A speedometer's kilometre counter is driven through three worm stages of 10 to 1, and this shaft is the first stage's output and the second's input, at up to 200 rpm and under nothing but the counter's friction. Its axis runs left to right, 8.2 mm below that of the input shaft, whose right-handed single-start steel worm has 8.4 mm pitch diameter, module 0.8 and 25° flanks; 18 mm to the right of the input axis it must drive a ten-tooth wheel of the same module on an axis parallel to the input shaft's, 7.3 mm below its own, with a right-handed worm too, since the hand sets the way the counter turns. Bearings with 2.5 mm holes have their inner faces 23.5 mm to either side of the input axis, the left one 1.2 mm deep and the right one 3.7 mm, and the shaft goes in from the right through a 10 mm hole, 20,000 times a year.

Wheel and worm are moulded as one piece in PA6. Nothing can slip, no teeth are cut, and nylon runs quietly on a steel worm.

The distances settle the gears. A ten-tooth wheel of module 0.8 has a 4 mm pitch radius, which fills the 8.2 mm beside the 4.2 mm of the input worm. On the other mesh, 7.3 less 4 leaves 3.3 mm, so the second worm has a 6.6 mm pitch diameter. Wheel and worm are 9.4 and 8.0 mm across, and both pass the 10 mm hole. The worm is 7.5 mm long, three turns.

The wheel's teeth are straight, so a slide can form them and draw off along the axis. The shank behind them tapers from 3.9 to 3.3 mm to release it. The worm forms between the mould's halves, where its 25° flanks keep the undercut beside the parting line small.

Journals of 2.3 mm run with 0.2 mm of play, and 0.4 mm of float at each end allows for moulding variation.

The part in build123d (millimetres):

```python
"""Cross shaft, drawn along z: z = 0 lies under the input axis, +z runs to the right and +x points up at the input shaft."""

from math import acos, cos, pi, radians, sin, tan
from build123d import *

PLAY = 0.2
SHAFT_FLOAT = 0.4
MODULE, PRESSURE, TEETH, FACE = 0.8, 25, 10, 2.6
LEAD, ADDENDUM, DEDENDUM, BACKLASH = pi * MODULE, 0.9 * MODULE, 1.15 * MODULE, 0.12
WORM_D = 6.6
WORM_L = 7.5
WHEEL_R = MODULE * TEETH / 2
UPRIGHT_X = 18
SHANK_D, JOURNAL_HOLE, JOURNAL_L = 3.9, 2.5, 3
LEG_X = 23.5
POINT_L = 0.5
LOW = (Align.CENTER, Align.CENTER, Align.MIN)


def turned(*profile):
    """A round piece from the corners of its section: (diameter, z) or (diameter, z, fillet)."""
    with BuildPart() as piece:
        with BuildSketch(Plane.XZ) as section:
            with BuildLine():
                Polyline([(p[0] / 2, p[1]) for p in profile], close=True)
            make_face()
            for d, z, radius in (p for p in profile if len(p) == 3):
                fillet(section.vertices().sort_by_distance((d / 2, z, 0))[0], radius)
        revolve(axis=Axis.Z)
    return piece.part


def tooth(teeth, root, tip, thinning, pressure):
    """One involute tooth on the x axis."""
    base = MODULE * teeth / 2 * cos(radians(pressure))
    inv = lambda a: tan(a) - a

    def flank(r, side):
        a = (LEAD / 2 - thinning) / (MODULE * teeth) + inv(radians(pressure)) - inv(acos(min(1, base / r)))
        return r * cos(a), side * r * sin(a)

    foot = max(root, base)
    with BuildSketch() as outline:
        with BuildLine():
            for side in (1, -1):
                ThreePointArc([flank(r, side) for r in (foot, (foot + tip) / 2, tip)])
            ThreePointArc(flank(tip, 1), (tip, 0), flank(tip, -1))
            Polyline(flank(foot, 1), (0, 0), flank(foot, -1))
        make_face()
    return outline.sketch


def gear(teeth, root, tip, thinning, pressure, count=None, start=0):
    with BuildSketch() as outline:
        Circle(root)
        with PolarLocations(0, count or teeth, start):
            add(tooth(teeth, root, tip, thinning, pressure))
    return outline.sketch


def worm_wheel():
    return gear(TEETH, WHEEL_R - DEDENDUM, WHEEL_R + ADDENDUM, BACKLASH, PRESSURE)


def gap_width(rise):
    """Width of a worm's groove, so far above its pitch line."""
    return LEAD / 2 + BACKLASH + 2 * rise * tan(radians(PRESSURE))


def worm(pitch_d, start, end, mesh):
    """A right-handed worm from start to end, with a gap on its -x side at z = mesh."""
    with BuildPart() as groove:
        with BuildSketch(Plane.XZ):
            corners = [(-DEDENDUM, -1), (ADDENDUM + 0.1, -1), (ADDENDUM + 0.1, 1), (-DEDENDUM, 1)]
            Polygon([(pitch_d / 2 + rise, side * gap_width(rise) / 2) for rise, side in corners], align=None)
        with BuildLine():
            Helix(LEAD, LEAD, pitch_d / 2)
        sweep(is_frenet=True)
    with BuildPart() as screw:
        with Locations(Location((0, 0, start), (0, 0, 90))):
            Cylinder(pitch_d / 2 + ADDENDUM, end - start, align=LOW)
        for turn in range(-2, 4):
            with Locations((0, 0, mesh + (turn - 0.5) * LEAD)):
                add(groove.part, mode=Mode.SUBTRACT)
    return screw.part


behind = LEG_X
mesh = UPRIGHT_X
ahead = LEG_X

journal, tail, nose = JOURNAL_HOLE - PLAY, SHAFT_FLOAT - behind, ahead - SHAFT_FLOAT
with BuildPart() as shaft:
    add(turned((0, tail - JOURNAL_L), (journal, tail - JOURNAL_L), (journal, tail), (SHANK_D - 0.6, tail), (SHANK_D, -FACE / 2),
               (SHANK_D, nose), (journal, nose), (journal, nose + JOURNAL_L - POINT_L), (journal - POINT_L, nose + JOURNAL_L),
               (0, nose + JOURNAL_L)))
    extrude(worm_wheel(), FACE / 2, both=True)
    add(worm(WORM_D, mesh - WORM_L / 2, mesh + WORM_L / 2, mesh))

result = shaft.part
```
